Top half of a robot mower's watertight hull; 100,000 a year. Millimetres: x rearward from the axle, y from the centre, z from the ground.

- Hull rim at z 145, lip seal through (-432,±72), (-366,±140), (-150,±140), (-112,±128), (102,±128). Screws, 3.5: (-440,0), (-440,±56), (-404,±112.5), (-345,±148), (-255,±148), (-170,±148), (-70,±136), (52,±136), (110,±84), (110,0).
- Inside: stepper to z 219 at (-123,0); caster sensors to z 172.3 at (-349,±116).
- 4 mm hinge pins: hatch x -286, z 223, lugs y ±36, opens 70°; stop bar x 42, z 234, arms y ±72, landing at x -40 to -10 with 150 N; latch x -84, z 230.
- Stop magnets (-20,±48), sensed without openings. Sensor boards: z 217.8, screws (-20,31.5), (-20,59.5), (-20,-36.5), (-20,-64.5).
- Springs: stop bar (-44,±56); latch (-68,0); hatch, round its pins, each with a 12 mm leg resting on the lid. Stop bar's tabs: held by washers screwed on at (-72,±30), z 239.
- Control panel: z 206, x -270 to -162, y ±59; screwed from inside at (-250,±50), (-182,±50); 28 mm opening for its plug at (-232,0).
- Screwed on: lidar bracket (-382,±44), (-342,±44), z 156; nose strip (-447,±28), (-300,±154), z 150.5; skirt (112,±36), (110,±70), z 179.
- Sealed sockets: M12 (-321,70); M8 (-412,0), (18,0). Vent, sounder: 12 mm, (24,±52).
- Hose jets.

So many supports at different heights call for one moulding. PP-GF30 is stiff, cheap and takes up hardly any water.

A 3 mm flange lies on the seal, with an ear at each screw. From it a dome with walls of about 4 mm rises to z 224, which leaves 1 mm over the stepper. Its front steps down to a deck at z 206 for the panel. Two small pods clear the caster sensors.

Each hinge pin sits in upright cheeks, in holes of 3.96 mm that grip its grooved end. A slide on each side of the tool forms them. Buttresses on the deck stop the open hatch.

The stop bar's 150 N lands at y ±72, so ribs 7 mm deep run under the roof along those lines, tied by two cross ribs. The stop sensors hang from posts under the roof and read the magnets through it. Posts at the stated heights carry bracket, strip and skirt, and gussets back the skirt's.

The model, in CadQuery:

```python
"""Lid."""

import math
import cadquery as cq

WALL = 3
DRAFT = 1
SIDES = (-1, 1)
BIG_PILOT = 2.8
BIG_CLEAR = 3.9
BIG_BOSS = 7.5
SMALL_PILOT = 2.3
SMALL_CLEAR = 3.2
SMALL_BOSS = 6.4
KNURLED = 0.04  # the holes are this much smaller than the hinge pins, whose grooves bite
HATCH_AXIS = (-286, 223)
HATCH_LUG_Y = 36
HATCH_OPEN = 70
TORSION_WIRE = 1.1
TORSION_R = 3.15
TORSION_LEGS = (12, 22)
LATCH_AXIS = (-84, 230)
LATCH_HUB = 6
LATCH_SPRING = (16, 8)
STOP_AXIS = (42, 234)
STOP_LUG_Y = 72
STOP_MAGNET = (-20, 48)
STOP_SPRING = (-44, 56)
STOP_TAB, STOP_TAB_Z = (-72, 30), 239  # at rest the tabs bear up against two washers
LUG_T = 4
TOWER_T = 4.4
TOWER_R = 4.6
HINGE_PIN = 4
BRACKET_FEET = [(-382, 44), (-342, 44)]
BRACKET_Z = 156
STRIP_DECK = 153.5
STRIP_SCREWS = [(-447, 28), (-300, 154)]
SEAM_Z = 182
SKIRT_POSTS = [(112, 36), (110, 70)]
TUB_PLAN = [(-432, 0, 0), (-432, 72, 30), (-366, 140, 30), (-150, 140, 40), (-112, 128, 40), (102, 128, 40), (102, 0, 0)]
RIM_Z = 145
HULL = 4
LID_SCREWS = [(-440, 0), (-440, 56), (-404, 112.5), (-345, 148), (-255, 148), (-170, 148), (-70, 136), (52, 136), (110, 84), (110, 0)]
DOME_FOOT = [(-306, 0, 0), (-306, 123, 30), (97, 123, 40), (97, 0, 0)]
DOME_TOP = [(-299, 0, 0), (-299, 99, 20), (52, 99, 24), (52, 0, 0)]
LID_TOP, DECK_Z, DECK_END = 224, 206, -152
LID_RIBS = [((-94, -101), (-94, 101)), ((-8, -101), (-8, 101)), ((-151, -72), (54, -72)), ((-151, 72), (54, 72))]
LIDAR_INLET, CHARGE_INLET, RAIN_INLET = (-321, 70, 153), (-412, 0, RIM_Z), (18, 0, LID_TOP - WALL)  # seats of the sealed sockets in the lid
ROUND = {"M12": (12, 16, 20, 19, 10, 26, 29, 19), "M8": (8, 10, 13, 12, 8, 14.5, 24, 10)}  # IEC 61076-2: coupling, thread in the wall, flange, nut, height; the plug's bend, arm and body
INLETS = [(LIDAR_INLET, "M12"), (CHARGE_INLET, "M8"), (RAIN_INLET, "M8")]
VENT_AT = (24, -52)
SOUNDER_AT = (24, 52)
VENT_HOLE = 12
CASTER_AT = (-349, 116)
POD_PLAN = (43, 37)
POD_TOP = 174.5
HALL_HOLES = 14
HALL_X = 2.5
STOP_HALL_Z = 217.8
PANEL_SCREWS = [(-250, 50), (-182, 50)]
PANEL_PLUG = (-232, 0)


def lean(height, draft=DRAFT):
    return abs(height) * math.tan(math.radians(draft))


def pairs(points):
    """Each point and its mirror image in y = 0."""
    return [(p[0], s * p[1], *p[2:]) for p in points for s in (SIDES if p[1] else (1,))]


def whole(half):
    """A symmetric outline from its half; a point on the middle line without a radius is no corner."""
    return [p for p in half if p[1] or p[2]] + [(x, -y, r) for x, y, r in half[::-1] if y]


def box(x0, x1, y0, y1, radius=0):
    return [(x0, y0, radius), (x1, y0, radius), (x1, y1, radius), (x0, y1, radius)]


def together(*features):
    """The solids of several features on one stack."""
    return cq.Workplane().newObject([s for f in features for s in f.solids().vals()])


def outline(corners, z=0, grow=0):
    """A wire of lines and arcs at height z, set out by grow."""
    points = [cq.Vector(x, y, 0) for x, y, _ in corners]
    way = math.copysign(1, sum(a.cross(b).z for a, b in zip(points, points[1:] + points[:1])))
    turns = []
    for k, (point, corner) in enumerate(zip(points, corners)):
        a, b = (point - points[k - 1]).normalized(), (points[(k + 1) % len(points)] - point).normalized()
        angle = math.atan2(a.cross(b).z, a.dot(b))
        out = cq.Vector(a.y + b.y, -a.x - b.x, 0).normalized() * way
        point, convex = point + out * (grow / math.cos(angle / 2)), math.copysign(1, angle * way)
        radius = max(corner[2] + grow * convex, 0.3) if corner[2] else 0
        run = radius * math.tan(abs(angle) / 2)
        spots = [point - a * run, point - out * (convex * radius * (1 / math.cos(angle / 2) - 1)), point + b * run] if radius else [point]
        turns.append([cq.Vector(p.x, p.y, z) for p in spots])
    edges = []
    for turn, following in zip(turns, turns[1:] + turns[:1]):
        if len(turn) == 3:
            edges.append(cq.Edge.makeThreePointArc(*turn))
        edges.append(cq.Edge.makeLine(turn[-1], following[0]))
    return cq.Wire.assembleEdges(edges)


def toward(half, point):
    """The shortest way from a point to the straight sides of a symmetric outline."""
    start = cq.Vector(point[0], point[1], 0)
    corners = [cq.Vector(x, y, 0) for x, y, _ in whole(half)]
    ways = []
    for a, b in zip(corners, corners[1:] + corners[:1]):
        side = b - a
        along = min(max((start - a).dot(side) / side.dot(side), 0.0), 1.0)
        ways.append(a + side * along - start)
    return min(ways, key=lambda way: way.Length)


def walls(corners, *levels):
    """A solid through an outline at several (z, grow)."""
    return cq.Workplane(obj=cq.Solid.makeLoft([outline(corners, z, grow) for z, grow in levels], True))


def drafted(corners, root, tip, grow=0, draft=DRAFT):
    """An outline drawn from its root to its tip, narrowing on the way."""
    return walls(corners, (root, grow), (tip, grow - lean(tip - root, draft)))


def slab(corners, z0, z1, grow=0):
    return cq.Workplane(obj=outline(corners, z0, grow)).toPending().extrude(z1 - z0)


def across(corners, reach=250):
    """An outline in x and z, drawn along y to both sides."""
    return slab(corners, -reach, reach).rotate((0, 0, 0), (1, 0, 0), 90)


def posts(points, d, root, tip, draft=DRAFT):
    """Drafted round posts, d across at the tip."""
    way = cq.Vector(0, 0, math.copysign(1, tip - root))
    return cq.Workplane().newObject(
        [cq.Solid.makeCone(d / 2 + lean(tip - root, draft), d / 2, abs(tip - root), cq.Vector(p[0], p[1], root), way) for p in points]
    )


def rods(points, d, z0, z1):
    return cq.Workplane("XY", origin=(0, 0, z0)).pushPoints([p[:2] for p in points]).circle(d / 2).extrude(z1 - z0)


def pilots(points, d, mouth, end):
    """Cored holes, d across at the mouth."""
    return posts(points, d - 2 * lean(end - mouth, 0.55), mouth, end, 0.55)


def rib(a, b, thickness, root, tip, draft=0.6):
    side = cq.Vector(a[1] - b[1], b[0] - a[0], 0).normalized() * (thickness / 2)
    return drafted([(p[0] + s * side.x, p[1] + s * side.y, 0) for p, s in ((a, -1), (b, -1), (b, 1), (a, 1))], root, tip, draft=draft)


def cross_holes(x, z, d, y0, y1):
    """A hole along y on each side."""
    return together(*[cq.Workplane("XZ", origin=(x, s * y0, z)).circle(d / 2).extrude(-s * (y1 - y0)) for s in SIDES])


def centred(at, size, radius=0):
    return box(at[0] - size[0] / 2, at[0] + size[0] / 2, at[1] - size[1] / 2, at[1] + size[1] / 2, radius)


def ears(points, width, radius, z0, z1, past=None, plan=TUB_PLAN):
    """Lugs that run from each point toward a wall."""
    out = []
    for x, y in points:
        way = toward(plan, (x, y))
        lug = slab(box(-(past or width / 2), way.Length + 1, -width / 2, width / 2, radius), z0, z1)
        out.append(lug.rotate((0, 0, 0), (0, 0, 1), math.degrees(math.atan2(way.y, way.x))).translate((x, y, 0)))
    return together(*out)


CHEEK = (LUG_T + TOWER_T) / 2 + 0.3
HATCH_CHEEKS, STOP_CHEEKS, LATCH_CHEEK = (HATCH_LUG_Y - CHEEK - 13, HATCH_LUG_Y + CHEEK), (STOP_LUG_Y - CHEEK, STOP_LUG_Y + CHEEK), LATCH_HUB + TOWER_T / 2 + 0.4


def dome(inset=0):
    foot, top = RIM_Z + WALL, LID_TOP - inset
    lofted = cq.Solid.makeLoft([outline(whole(DOME_FOOT), foot - 1 - 2 * inset / HULL, -inset * 0.9), outline(whole(DOME_TOP), top, -inset * 0.9)], True)
    return cq.Workplane(obj=lofted).cut(drafted(box(-340, DECK_END + inset, -150, 150), DECK_Z - inset, LID_TOP + 1, draft=-2))


def cheeks(axis, ys, foot, front=9, rear=9):
    x, z = axis
    side = [(x - front, foot - 1, 0), (x + rear, foot - 1, 0), (x + TOWER_R, z + TOWER_R, 3), (x - TOWER_R, z + TOWER_R, 3)]
    return together(*[rib((x - 15, s * y), (x + 15, s * y), TOWER_T - 0.2, foot - 1, z + TOWER_R + 1, 0.55).intersect(across(side)) for y in ys for s in SIDES])


HINGES = [(HATCH_AXIS, HATCH_CHEEKS), (STOP_AXIS, STOP_CHEEKS), (LATCH_AXIS, (-LATCH_CHEEK, LATCH_CHEEK))]
LATCH_SPRING_AT = (LATCH_AXIS[0] + LATCH_SPRING[0], 0)


def make_lid():
    top, inside = RIM_Z + WALL, LID_TOP - HULL
    halls = [(x, y - HALL_X + s * HALL_HOLES) for x, y in pairs([STOP_MAGNET]) for s in SIDES]
    strip, skirt, bracket = pairs(STRIP_SCREWS), pairs(SKIRT_POSTS), pairs(BRACKET_FEET)
    pods = [centred(at, POD_PLAN, 6) for at in pairs([(CASTER_AT[0], CASTER_AT[1] - 4.5)])]  # over the casters' towers and their sensors

    lid = (
        slab(whole(TUB_PLAN), RIM_Z, top, 5)
        .union(together(ears(pairs(LID_SCREWS) + skirt, 10, 4.7, RIM_Z, top), ears(strip, 26, 1.5, RIM_Z, top, past=5), dome()))
        .union(together(*[rib((60, y), (x, y), 2.4, top - 1, SEAM_Z - WALL - 2) for x, y in skirt]))  # gussets of the skirt's posts
        .union(together(*[rib((x, -y), (x, y), 2.2, top - 1, top + 3) for x, y in ((-400, 95), (-362, 92))]))
        .union(together(*[drafted(pod, top - 1, POD_TOP + WALL, grow=WALL) for pod in pods], posts([LIDAR_INLET], 28, top - 1, LIDAR_INLET[2] + WALL)))
        .cut(together(dome(HULL), *[drafted(pod, RIM_Z, POD_TOP) for pod in pods], posts([LIDAR_INLET], 22, RIM_Z, LIDAR_INLET[2])))
        .union(together(*[rib(a, b, 2.6, inside + 1, inside - 7).intersect(dome(1)) for a, b in LID_RIBS]))
    )
    lid = lid.union(together(
        posts(strip, BIG_BOSS, RIM_Z + 1, RIM_Z - 6),
        posts(strip, BIG_BOSS, top - 1, STRIP_DECK - WALL),
        posts(skirt, BIG_BOSS, top - 1, SEAM_Z - WALL),
        posts(bracket, SMALL_BOSS, top - 1, BRACKET_Z),
    ))
    lid = lid.union(together(
        posts(halls, SMALL_BOSS, inside + 1, STOP_HALL_Z),
        posts(halls, SMALL_BOSS, LID_TOP - 1, STOP_HALL_Z + 10.6),
        posts(pairs([STOP_TAB]), BIG_BOSS, LID_TOP - 1, STOP_TAB_Z),
    ))
    lid = lid.union(together(posts(pairs([STOP_SPRING]), 6.6, LID_TOP - 1, LID_TOP + 4), posts([LATCH_SPRING_AT], 4.6, LID_TOP - 1, LID_TOP + 3)))  # pegs of the springs
    lid = lid.union(together(
        cheeks(HATCH_AXIS, HATCH_CHEEKS, DECK_Z, front=5.5, rear=12),
        cheeks(STOP_AXIS, STOP_CHEEKS, LID_TOP, rear=7),
        cheeks(LATCH_AXIS, [LATCH_CHEEK], LID_TOP),
    ))

    (x, z), slope = HATCH_AXIS, math.tan(math.radians(90 - HATCH_OPEN))
    buttress = [(x - slope * (z - DECK_Z + 1), DECK_Z - 1, 0), (x + 11, DECK_Z - 1, 0), (x + 2, z - 7.2, 0), (x - slope * 7.2, z - 7.2, 0)]  # the heel of the open hatch lies flat against its front
    core = [(x - 5, DECK_Z - HULL, 0), (x + 9.5, DECK_Z - HULL, 0), (x + 1, z - 9.8, 0), (x - 0.8, z - 9.8, 0)]
    leg_x = x + TORSION_LEGS[0] - 2
    for s in SIDES:
        lid = (
            lid.union(rib((x - 15, s * (HATCH_LUG_Y + 0.5)), (x + 15, s * (HATCH_LUG_Y + 0.5)), LUG_T + 0.8, DECK_Z - 1, z).intersect(across(buttress)))
            .union(rib((leg_x, s * HATCH_CHEEKS[0]), (leg_x, s * (HATCH_LUG_Y - 1)), 2.4, DECK_Z - 1, z - TORSION_R - TORSION_WIRE / 2))  # under the spring's leg
            .cut(rib((x - 6, s * (HATCH_LUG_Y + 2.3)), (x + 10, s * (HATCH_LUG_Y + 2.3)), 3.4, DECK_Z - HULL, z).intersect(across(core)))  # cores out buttress and cheek
        )

    lid = lid.cut(together(*[cross_holes(*axis, HINGE_PIN - KNURLED, max(inner - 4, 0), outer + 4) for axis, (inner, outer) in HINGES]))
    lid = lid.cut(together(
        rods(pairs(LID_SCREWS), BIG_CLEAR, RIM_Z, top),
        rods(strip, BIG_PILOT, RIM_Z - 6, STRIP_DECK),
        rods(bracket, SMALL_PILOT, top - 0.5, BRACKET_Z),
        rods(halls, SMALL_PILOT, STOP_HALL_Z, STOP_HALL_Z + 8.6),
    ))
    lid = lid.cut(together(pilots(skirt, BIG_PILOT, SEAM_Z - WALL, SEAM_Z - WALL - 12), posts(skirt, 3.4, RIM_Z, SEAM_Z - WALL - 14)))
    lid = lid.cut(together(pilots(pairs([STOP_TAB]), BIG_PILOT, STOP_TAB_Z, LID_TOP), posts(pairs([STOP_SPRING]), 3, inside, LID_TOP + 2)))
    lid = lid.cut(together(
        *[rods([at], ROUND[size][1] + 0.2, at[2], at[2] + WALL) for at, size in INLETS],
        rods([VENT_AT, SOUNDER_AT], VENT_HOLE, inside, LID_TOP),
        rods([RAIN_INLET, VENT_AT, SOUNDER_AT], 17, inside, LID_TOP - WALL),
    ))
    return lid.cut(together(
        rods(pairs(PANEL_SCREWS), SMALL_CLEAR, DECK_Z - HULL, DECK_Z),
        rods(pairs(PANEL_SCREWS), 7, DECK_Z - HULL, DECK_Z - WALL),
        posts([PANEL_PLUG], 28, DECK_Z - HULL, DECK_Z),
    ))


result = make_lid()
```
